Background: when a 40 A circuit breaker clears a fault of up to 6 kA, the arc must leave the moving contact and run into a stack of splitter plates. The same part carries the overload bimetal and lets it be calibrated.

Positions are x, y in mm from the middle of the rail seat; x is negative towards the toggle.

- Open contact tip: x -26.4, y 16.
- Last splitter plate: face at x -5.2, from y -23 to -1. Case wall behind: x -2.55. End rib: y -23.1.
- Case grooves, 1.06 wide with floors 6.2 apart, run from (-8, 9.7) through (-13, 16, radius 3) to (-21.5, 16).
- Bimetal: its inner face runs from (-7.1, 23.7) to (-13, 23.2) on this part, then on at the same slope. It bows towards +y.
- A live braid pad sits on the bimetal's inner face beyond x -25.5 and must not be touched.
- Calibration screw, M3: axis y 27.2, tip at x -4.5. It only pushes, towards -x, and its setting must stay.
- Terminal wall: y 29.9.
- Fault let-through: estimated 63,000 A²s.
- Quantity: 2,000,000 a year.

One bent strip can be both arc path and bimetal bracket, because the bimetal's foot lies only about 7 from the grooves. It is stamped from 1 mm DC01, 6 wide, formed and coppered.

- **Steel, not copper.** It carries current only during a fault. Even the whole 63,000 A²s would warm 6 mm² by 63,000 × 0.00013 / (6² × 0.0036) ≈ 63 K. Mild steel also stays where the screw bends it.
- **Arc path.** The nose stands about 2.5 from the open contact. From there the strip slopes to the rear wall and runs down behind the last plate, 1.6 from it, to the plate's far edge.
- **Hairpin.** The grooves grip the lower limb and part of the slope. The upper limb is free, so the bimetal's seat can tilt. It falls away from the bimetal to a gap of about 1.6 at the nose, and the nose stops short of the braid pad.
- **Calibration leg.** The end turns up, and the screw pushes it about 3.5 above the seat. The seat is formed slightly too far, so pushing alone can set it.

The part in OpenSCAD (millimetres):

```openscad
// Arc runner.

$fn = 96;

STRIP_T = 1;
STRIP_W = 6;
// [x, y, corner radius]
RUNNER_PATH = [
    [-3.1, -23], [-3.1, 3.5, 3], [-13, 16, 3], [-23.5, 16, 1.2],
    [-23.5, 20, 1.2], [-13, 22.7, 3], [-5, 23.4, 1.2], [-5, 29.5]
];

function xy(p) = [p[0], p[1]];
function left(v) = [-v[1], v[0]];
function direction(a, b) = (xy(b) - xy(a)) / norm(xy(b) - xy(a));

// Points of the rounded corner p between a and b, shifted to the left by shift.
function corner(a, p, b, shift) =
    let (
        d1 = direction(a, p),
        d2 = direction(p, b),
        turn = atan2(cross(d1, d2), d1 * d2),
        s = sign(turn),
        r = p[2],
        centre = xy(p) - d1 * r * tan(abs(turn) / 2) + left(d1) * s * r,
        heading = atan2(d1[1], d1[0]),
        steps = ceil($fn * abs(turn) / 360)
    )
    [for (k = [0:steps])
        let (h = heading + turn * k / steps)
        centre + (s * r - shift) * [sin(h), -cos(h)]];

// One edge of the band, from the start of the path to its end.
function side(path, shift) =
    let (n = len(path) - 1)
    concat(
        [xy(path[0]) + left(direction(path[0], path[1])) * shift],
        [for (i = [1:n - 1])
            each corner(path[i - 1], path[i], path[i + 1], shift)],
        [xy(path[n]) + left(direction(path[n - 1], path[n])) * shift]
    );

// A face of even width along a path.
module band(path, width) {
    a = side(path, width / 2);
    b = side(path, -width / 2);
    polygon(concat(a, [for (i = [len(b) - 1:-1:0]) b[i]]));
}

linear_extrude(height = STRIP_W)
    band(RUNNER_PATH, STRIP_T);
```
